This part joins motor, reducer and base at a robot's shoulder. Heights count from the motor's mounting face, which is level with the base's ledge.

- Base: bore Ø163 above a ledge with a Ø124 opening; twelve M5 threads on Ø154, two Ø6 dowels on Ø138.
- Motor, below: 80 mm square, pilot Ø70 x 3, four M5 on Ø90, shaft Ø19.
- Reducer, above: its fixed ring, Ø110 with sixteen M5 threads on Ø100, must sit at height 16 so that its input hub ends flush with the shaft. Its turning ring, Ø142, starts at height 29.

It carries 395 N m of torque and 560 N m of tilt. The reducer's grease must not leak past the ring or the motor; use 2 mm O-rings, of 84 bore at the ring and 56 at the motor. Motor and reducer must be mounted on the bench, and the whole drive must lift out upward. 400 a year.

Three centrings on one axis make this a turned part. 6061 is light and stiff enough.

The disc is Ø162.8, so it drops into the bore with 0.2 mm of play. It is 18 mm thick: the reducer's face at 16, plus a 2 mm rim that centres the ring.

The twelve base screws sit on Ø154, where their heads pass the Ø142 turning ring by 1.7 mm. They can be reached from above with the drive complete. Under full tilt the worst one sees 4 x 560 / (12 x 0.154) = 1.2 kN.

The sixteen reducer screws enter from below. Their heads are sunk 5.5 mm, because the motor's square flange overlaps some of them.

Turned steps at both faces hold the O-rings, and a Ø44 bore lets the motor's shaft through to the input hub. Two slip holes take the dowels. The seats are turned in two chuckings, and the holes are then drilled and tapped on the mill.

CAD program (FreeCAD, mm):

```python
"""Motor flange."""

import math
import FreeCAD as App
import Part
from FreeCAD import Vector


def polar(radius, angle):
    return radius * math.cos(math.radians(angle)), radius * math.sin(math.radians(angle))


def circle_of(diameter, count, start=0):
    return [polar(diameter / 2, start + 360 * k / count) for k in range(count)]


PITCH = {3: 0.5, 4: 0.7, 5: 0.8, 6: 1.0, 8: 1.25, 10: 1.5}
CLEAR = {3: 3.4, 4: 4.5, 5: 5.5, 6: 6.6, 8: 9, 10: 11, 12: 14}
COUNTERBORE = {3: 6.5, 4: 8, 5: 9.5, 6: 11, 8: 14.5, 10: 17.5}
LEAD = 0.5  # lead-in chamfer of seats and spigots
DOWEL_SLIP = 6.03
DOWEL_HOLE = 7.5
CORD = 2
GLAND = 1.5
FRAME_80 = dict(side=80, pilot=70, circle=90, screw=5, shaft=19, reach=35, key=6, plugs=16)
MOTOR_PILOT = 3
PILOT_GAP, PILOT_RING, PILOT_GLAND = 0.5, 56, 1.6  # an O-ring on the end of the pilot keeps the reducer's grease in
WAVE_32 = dict(outer=142, outer_circle=132, spline=110, spline_circle=100, flex=82, height=42, step=13, screw=5, ring=84, rim=112, rim_ring=118)
WAVE_REGISTER = 2
HUB_BORE = 44
FLANGE_D, FLANGE_PLAY, FLANGE_H, SPLINE_SEAT, FLANGE_DOWELS = 163, 0.2, 18, 5.5, circle_of(138, 2)
FLANGE_SCREWS = circle_of(154, 12, 15)


def turned(profile):
    """Revolves (diameter, z) corners about an upright axis; a third number chamfers that corner."""
    points, corners = [Vector(p[0] / 2, 0, p[1]) for p in profile], []
    for k, here in enumerate(points):
        if len(profile[k]) == 3:
            for other in (points[k - 1], points[(k + 1) % len(points)]):
                way = other - here
                corners.append(here + way * (profile[k][2] / way.Length))
        else:
            corners.append(here)
    face = Part.Face(Part.makePolygon(corners + corners[:1]))
    return face.revolve(Vector(0, 0, 0), Vector(0, 0, 1), 360)


def holes(shape, points, diameter, z0, z1):
    return shape.cut([Part.makeCylinder(diameter / 2, z1 - z0, Vector(x, y, z0)) for x, y in points])


def counterbored(shape, points, size, mouth, seat, end):
    shape = holes(shape, points, COUNTERBORE[size], mouth, seat)
    return holes(shape, points, CLEAR[size], seat, end)


def tapped(shape, points, size, mouth, end):
    """Blind threads from mouth to end, drilled two pitches deeper."""
    shape = holes(shape, points, size, mouth, end)
    return holes(shape, points, core_d(size), end, end + 2 * PITCH[size])


def core_d(size):
    return round(size - PITCH[size] + 0.01, 1)


def wave_holes(unit):
    return circle_of(unit["spline_circle"], 16, 11.25)


def motor_holes(frame):
    return circle_of(frame["circle"], 4, 45)


def flange_profile():
    floor, pilot, gland = FLANGE_H - WAVE_REGISTER, MOTOR_PILOT + PILOT_GAP, MOTOR_PILOT + PILOT_GLAND
    ring, spline, motor_ring = WAVE_32["ring"] + 2 * CORD, WAVE_32["spline"], PILOT_RING + 2 * CORD
    return [(FLANGE_D - FLANGE_PLAY, 0, LEAD), (FLANGE_D - FLANGE_PLAY, FLANGE_H, LEAD), (spline, FLANGE_H, LEAD), (spline, floor), (ring, floor), (ring, floor - GLAND), (HUB_BORE, floor - GLAND),
            (HUB_BORE, gland), (motor_ring, gland), (motor_ring, pilot), (FRAME_80["pilot"], pilot), (FRAME_80["pilot"], 0, LEAD)]


part = turned(flange_profile())
part = holes(part, FLANGE_SCREWS, CLEAR[5], 0, FLANGE_H)
part = counterbored(part, wave_holes(WAVE_32), 5, 0, SPLINE_SEAT, FLANGE_H)
part = tapped(part, motor_holes(FRAME_80), 5, 0, 10)
part = holes(part, FLANGE_DOWELS, DOWEL_SLIP, 0, DOWEL_HOLE)

result = part.removeSplitter()
Part.show(result)
```
